A travelling hoist pulls its hanging supply cables along by an arm on one upright. The arm starts at a vertical foot plate, 100 mm wide and 140 mm high, and ends 374 mm out from it and 314 mm further along the line, where a level plate with two cable clamps lies on its top. That top is 25 mm above the foot's centre. Each clamp may load it with 100 N, about 570 mm from the foot on average. The air is corrosive, and 40 are needed a year.

A straight tube between the two places is the shortest arm and needs no bend. From 374 mm out and 314 mm along, it leaves the foot at 40° and is 374/cos 40° = 488 mm long on its centreline.

Both ends are sawn at the same 40° mitre. One then lies flat on the foot for a weld all round, and the other ends parallel to the cable track.

The tube is 50 mm square, so its top comes 25 mm above the foot's centre and gives the clamp plate a flat seat. Mitred, it is 65 mm wide at the foot and fits on the 100 mm plate.

Two clamps give 200 N × 0.57 m = 114 N m, or about 15 MPa with a 3 mm wall. A closed section also resists the twist from the clamps' offset. It is stainless 304, painted after welding.

CAD program (FreeCAD, mm):

```python
"""Tow arm. z runs along its centreline from the middle of its foot end; in use it lies level, with y vertical."""

import math
import FreeCAD as App
import Part
from FreeCAD import Vector

SHEET_T = 3
TOW_REACH = 374
TOW_ANGLE = 40
TOW_TUBE = 50


def rounded_bar(width, height, radius, length, z):
    bar = Part.makeBox(width, height, length, Vector(-width / 2, -height / 2, z))
    corners = [e for e in bar.Edges if e.BoundBox.ZLength > length / 2]
    return bar.makeFillet(radius, corners)


def tube(width, height, wall, length, z):
    outer = rounded_bar(width, height, 2 * wall, length, z)
    inner = rounded_bar(width - 2 * wall, height - 2 * wall, wall, length, z)
    return outer.cut(inner)


TOW_LEN = TOW_REACH / math.cos(math.radians(TOW_ANGLE))

arm = tube(TOW_TUBE, TOW_TUBE, SHEET_T, TOW_LEN + 2 * TOW_TUBE, -TOW_TUBE)

# both ends are mitred to the same slope
mitre = TOW_TUBE * math.tan(math.radians(TOW_ANGLE))
outline = Part.makePolygon([
    Vector(-TOW_TUBE, -TOW_TUBE, -mitre),
    Vector(TOW_TUBE, -TOW_TUBE, mitre),
    Vector(TOW_TUBE, -TOW_TUBE, TOW_LEN + mitre),
    Vector(-TOW_TUBE, -TOW_TUBE, TOW_LEN - mitre),
    Vector(-TOW_TUBE, -TOW_TUBE, -mitre),
])
between_mitres = Part.Face(outline).extrude(Vector(0, 2 * TOW_TUBE, 0))

result = arm.common(between_mitres)
Part.show(result)
```
